A motor's twelve stator teeth form a star, open to the outside. We need the ring that closes the magnetic path round them, built up from 100 equal layers to 50 mm. The field changes at up to 200 Hz.

All sizes are from the motor's axis. The star is 175 across its round tooth ends; the teeth are 18 wide, at 15 degrees and every 30 from there. Between teeth lie coil formers with flat backs, which with their film reach 85.45 out. The ring goes over the star and the formers along the axis; the film is pushed in after it.

Outside is an aluminium frame with a 195 bore, heated for fitting. It must still grip when both run 80 K warmer, and pass on 55 N m. A 4 mm radial pin in the frame, at 315 degrees, reaches in to a radius of 95.5.

We build 3,000 motors a year. That makes 300,000 layers a year.

At 200 Hz the ring must be thin insulated sheet, so I take 0.5 mm electrical steel. At 300,000 a year a progressive die is clearly right.

The outside is 195.3 mm. The aluminium frame grows about 0.18 mm more than the steel when hot, so 0.12 mm of the 0.3 mm grip remains.

Inside are twelve flats, 85.5 mm from the axis, just behind the coil formers. Each has a notch for its tooth's end with 0.03 mm of play on every side; the frame's squeeze closes it at the ends. At the corners between the flats the ring is 9.1 mm deep, half a tooth's width, since a tooth's flux parts to both sides.

The pin's notch, 4.2 mm wide, lies behind a tooth, where the ring carries less flux than between teeth.

The model, in build123d:

```python
"""Yoke lamination. It closes the slots, with a notch for each tooth's end and one for the frame's pin."""

from build123d import *

STATOR_D = 195
DOWEL_D = 4
SHEET = 0.5
TEETH = 12
SHRINK = 0.3
TOOTH_ANGLES = [(k + 0.5) * 360 / TEETH for k in range(TEETH)]
TOOTH_WIDE = 18
SHOE_AT = 62
YOKE_AT = 85.5
STAR_D = 175
STAR_PLAY = 0.03
STATOR_PIN_ANGLE = TOOTH_ANGLES[10]
STATOR_PIN_PROUD = 2


def teeth(play=0):
    """The twelve shanks, with round ends."""
    with BuildSketch() as shanks:
        with PolarLocations(SHOE_AT, TEETH, TOOTH_ANGLES[0]):
            Rectangle(STAR_D / 2, TOOTH_WIDE + 2 * play, align=(Align.MIN, Align.CENTER))
        Circle(STAR_D / 2 + play, mode=Mode.INTERSECT)
    return shanks.sketch


with BuildPart() as lamination:
    with BuildSketch():
        Circle((STATOR_D + SHRINK) / 2)
        RegularPolygon(YOKE_AT, TEETH, major_radius=False, mode=Mode.SUBTRACT)
        add(teeth(STAR_PLAY), mode=Mode.SUBTRACT)
        with PolarLocations(STATOR_D / 2, 1, STATOR_PIN_ANGLE):
            RectangleRounded(2 * STATOR_PIN_PROUD + 0.6, DOWEL_D + 0.2, 0.5, mode=Mode.SUBTRACT)
    extrude(amount=SHEET)

result = lamination.part
```
